A prosthetic knee needs an end stop for full bend, so that its socket never strikes the damper. Measure from the foot of the perpendicular that drops from the knee axis onto the mounting face, 16 mm long.

- The mounting face is flat from 14 to 37 mm, in cast aluminium, between cheeks 46 mm apart. It has two M3 holes, threaded 8 mm deep, at 27 mm and 15 mm to each side of the middle.
- The lever that lands on the stop has a flat underside, also 16 mm from the axis. Without a stop it would lie flush on the mounting face at 135 degrees. It must stop at 112.5.
- That underside is 38.8 mm wide, with an open fork of 12.2 mm in its middle, and reaches from 19.6 to 34 mm along the lever.
- Worst case: 150 N m, about 6 kN on the stop. It may sink by 0.2 mm at most.
- Quiet, wet service; replaceable from the front of the stop.
- 1,000 a year.

The lever has to stop 22.5 degrees early, so this is a 22.5 degree wedge. It is placed so that its slope also lies 16 mm from the axis, and the lever lands flat.

Acetal is quiet, ignores water and is stiff enough. After the fork and the screw holes, about 200 mm² bear. 6 kN gives 30 MPa, and over some 11 mm of height that sinks it by about 0.1 mm. A rubber block would give far more.

It is milled from bar, 42 mm wide and 16 mm long, and rises from 6.1 to 12.8 mm. A 12 mm channel faces the fork, where nothing bears. Two M3 cap screws sit in 6 mm counterbores whose floor is 5 mm up, so their heads stay at least 0.7 mm below the slope. The two outer corners are cut back.

The model, in CadQuery:

```python
"""Flexion stop."""

import math
import cadquery as cq

STOP_WEDGE = 22.5
SIDES = (-1, 1)
HEAD_HEEL = 16
STOP_W, STOP_FROM, STOP_TO, STOP_SCREW_U, STOP_SCREW_Y, STOP_SEAT = 42, 18, 34, 27, 15, 5
STOP_CORNERS, STOP_CHANNEL_TO, STOP_CHANNEL_FLOOR = [(30.5, STOP_W / 2, 5), (STOP_TO, 12, 12)], 31, 4
EYE_W = 12


def stop_outline():
    high = lambda u: (u - HEAD_HEEL * math.tan(math.radians(STOP_WEDGE / 2))) * math.tan(math.radians(STOP_WEDGE))
    return [(STOP_FROM, 0), (STOP_TO, 0), (STOP_TO, high(STOP_TO)), (STOP_FROM, high(STOP_FROM))]


def stop_plan():
    half = [(STOP_FROM, STOP_W / 2)] + [(u, y) for u, y, r in STOP_CORNERS]
    plan = cq.Workplane("XY").polyline(half + [(u, -y) for u, y in half[::-1]]).close().extrude(15)
    for u, y, r in STOP_CORNERS:
        plan = plan.edges("|Z").filter(lambda e: abs(e.Center().x - u) < 0.01).fillet(r)
    return plan


def stop_channel():
    """Faces the knee head's fork."""
    return (
        cq.Workplane("XY", origin=(STOP_FROM, 0, STOP_CHANNEL_FLOOR))
        .rect(2 * (STOP_CHANNEL_TO - STOP_FROM), EYE_W)
        .extrude(15)
        .edges("|Z")
        .fillet(3.5)
    )


screws = [(STOP_SCREW_U, side * STOP_SCREW_Y) for side in SIDES]

# hard, so that a squat of 150 N m sinks it by 0.1 and the socket stays off the damper
stop = (
    cq.Workplane("XZ")
    .polyline(stop_outline())
    .close()
    .extrude(STOP_W / 2, both=True)
    .intersect(stop_plan())
    .cut(stop_channel())
    .cut(cq.Workplane("XY").workplane(offset=STOP_SEAT).pushPoints(screws).circle(6 / 2).extrude(15 - STOP_SEAT))
    .cut(cq.Workplane("XY").pushPoints(screws).circle(3.2 / 2).extrude(15))
)

result = stop
```
